A track pontoon has two side plates, 310 mm apart inside, and needs cross bars to hold them square. Four of these also carry the rails that guide the belt. We build 24 pontoons a year, so 96 bars.

Measure from the middle between the plates. On each side a plastic rail 25 mm thick, with a 20.2 mm bore, sits from 97.5 to 122.5 mm. At the two front bars the rail has a slot instead, 20.2 mm high and 26.2 mm long, so that the plastic can grow; there a shoulder can hold it only above and below the slot. A loose sleeve of 20.2 mm bore fills the 32.5 mm from rail to plate. The plates have 9 mm holes on the bar's axis. Neither rail may wander inward.

The worst load comes when half the loaded vehicle stands on one stone under a bar: 1.5 kN, shared by the two rails. The bar lives in sea water and sand, between aluminium plates.

A bar with a shoulder inside each rail does both jobs. It is turned from 25 mm 6061-T6, the same metal as the plates, so the two don't corrode each other, and it is hard-anodised.

The ends are turned down to 19.9 mm for the rails and sleeves. The shoulders stand at 97.2 mm, so rail and sleeve are shut in against the plate with 0.3 mm of end play and need no fastening of their own. The bar's end faces meet the plates and set their distance at 310 mm. An M8 thread 22 mm deep in each end takes a screw through the plate.

Each rail presses with 750 N, 45 mm from its plate. At the 19.9 mm section that gives 750 x 45 / 774 mm³ = 44 MPa, well below the yield of about 276 MPa.

The model, in FreeCAD:

```python
"""Spacer."""

import FreeCAD as App
import Part
from FreeCAD import Vector

ROW_U = 110
PLATE_U = 155
BAR_D, JOURNAL_D = 25, 20
RAIL_T = 25
RAIL_U = ROW_U - RAIL_T / 2
COARSE = {3: 0.5, 4: 0.7, 5: 0.8, 6: 1, 8: 1.25, 10: 1.5, 12: 1.75}
M8_DEPTH = 22

UP = Vector(0, 0, 1)
DOWN = Vector(0, 0, -1)


def drill(shape, places, d, depth):
    return shape.cut([Part.makeCylinder(d / 2, depth, point, direction) for point, direction in places])


def tap(shape, places, d, depth):
    """Blind threads, drilled two pitches deeper."""
    shape = drill(shape, places, d, depth)
    return drill(shape, places, round(d - COARSE[d] + 0.01, 1), depth + 2 * COARSE[d])


def cross_bar(half, shoulder):
    """A round bar with an M8 thread in each end, turned down beyond its shoulders."""
    journal_r = (JOURNAL_D - 0.1) / 2
    tip_r = (JOURNAL_D - 2.1) / 2
    body = Part.makeCylinder(BAR_D / 2, 2 * shoulder, Vector(0, 0, -shoulder))
    journal = Part.makeCylinder(journal_r, 2 * (half - 1), Vector(0, 0, 1 - half))
    top_tip = Part.makeCone(journal_r, tip_r, 1, Vector(0, 0, half - 1), UP)
    bottom_tip = Part.makeCone(journal_r, tip_r, 1, Vector(0, 0, 1 - half), DOWN)
    bar = body.multiFuse([journal, top_tip, bottom_tip]).removeSplitter()
    return tap(bar, [(Vector(0, 0, half), DOWN), (Vector(0, 0, -half), UP)], 8, M8_DEPTH)


result = cross_bar(PLATE_U, RAIL_U - 0.3)
Part.show(result)
```
